A satellite antenna at the top of a field robot's mast needs a cover that radio signals pass through. The antenna is 50 mm across and 18 high. It stands on a 1.5 mm aluminium disc of 82 mm, which lies level with the rim of the cup below. That rim is 94 mm outside and has a centring lip of 88.2 mm outside diameter, 4 high. Three 2.9 mm tapping screws come up through cup and disc on a radius of 33, and their tips end 14 above the rim. Sun, rain and hail reach it all season; the yearly need is 25.

Radio rules out metal, and 25 a year don't pay for a mould, so I print it. ASA stands up to sunlight.

The outside continues the cup's 94 mm and closes in half an ellipse 92 mm high, so no flat spot holds water. The wall is 2.5 mm at the rim and the crown, and thins to 2.4 between them. That leaves 89 mm inside at the rim, 0.4 mm round the cup's lip, which centres the dome and stops splashes. It doesn't stop driven rain: a wind of 20 m/s presses with 0.5 x 1.2 x 20² = 240 Pa, which lifts water 24 mm, and the lip is only 4 high. So the rim gets a bead of neutral silicone all round when the dome is screwed on. Whoever opens the head cuts the bead, and lays a new one on closing it.

Three posts of 8 mm grow down from the roof to take the screws. They clear the antenna by 4 mm and end 1.5 mm above the rim, so the disc fits beneath them and is clamped by the same screws. Their 2.3 mm holes reach 16 above the rim, and the screws cut their own thread. The screws' tips end at 14. Holes that ended there too would leave no room for swarf, and a screw a little over its length could bottom before it clamps.

It prints standing on its rim. The sides close gradually, and the posts need only a 1.5 mm support under their ends. The inside of the crown is flatter than 45° over its middle 40 mm, so a support stands under that as well, between the posts, and comes out through the open rim.

The model, in build123d:

```python
"""Head dome. z runs up from the foot of the cup below, so the rim lies at z = 93. The rim is set in a bead of neutral silicone, which is not drawn."""

import functools
import math
from build123d import *

HEAD_WALL = 2.5
HEAD_SPLIT = 93
HEAD_R, HEAD_H, HEAD_CHIN = 47, 185, [(28, 31), (40, 35), (47, 55)]  # an elliptical dome on a Bezier bowl: radius, height
HEAD_SCREW_R = 33
SHELF_T = 1.5
LOW = (Align.CENTER, Align.CENTER, Align.MIN)


def sin(degrees):
    return math.sin(math.radians(degrees))


def cos(degrees):
    return math.cos(math.radians(degrees))


def polar(radius, count, start=0):
    return [(radius * cos(start + 360 * k / count), radius * sin(start + 360 * k / count)) for k in range(count)]


@functools.cache
def head_body(inset):
    bowl = [(r - inset * cos(a), z + inset * sin(a)) for (r, z), a in zip(HEAD_CHIN + [(HEAD_R, HEAD_SPLIT)], (72, 45, 0, 0))]
    with BuildPart() as body:
        with BuildSketch(Plane.XZ):
            with BuildLine():
                Bezier(*bowl)
                add(Edge.make_ellipse(HEAD_R - inset, HEAD_H - HEAD_SPLIT - inset, Plane((0, HEAD_SPLIT, 0)), 0, 90))
                Polyline((0, HEAD_H - inset), (0, bowl[0][1]), bowl[0])
            make_face()
        revolve(axis=Axis.Z)
    return body.part


HEAD_SCREWS = polar(HEAD_SCREW_R, 3, 90)

with BuildPart() as dome:
    add(head_body(0))
    with BuildPart(mode=Mode.SUBTRACT):
        add(head_body(HEAD_WALL))
        with Locations(*[(x, y, HEAD_SPLIT + SHELF_T) for x, y in HEAD_SCREWS]):
            Cylinder(4, HEAD_SPLIT, align=LOW, mode=Mode.SUBTRACT)
    split(bisect_by=Plane.XY.offset(HEAD_SPLIT), keep=Keep.TOP)
    with Locations(*[(x, y, HEAD_SPLIT) for x, y in HEAD_SCREWS]):
        Cylinder(2.3 / 2, 16, align=LOW, mode=Mode.SUBTRACT)  # 2 past the screws' tips

result = dome.part
```
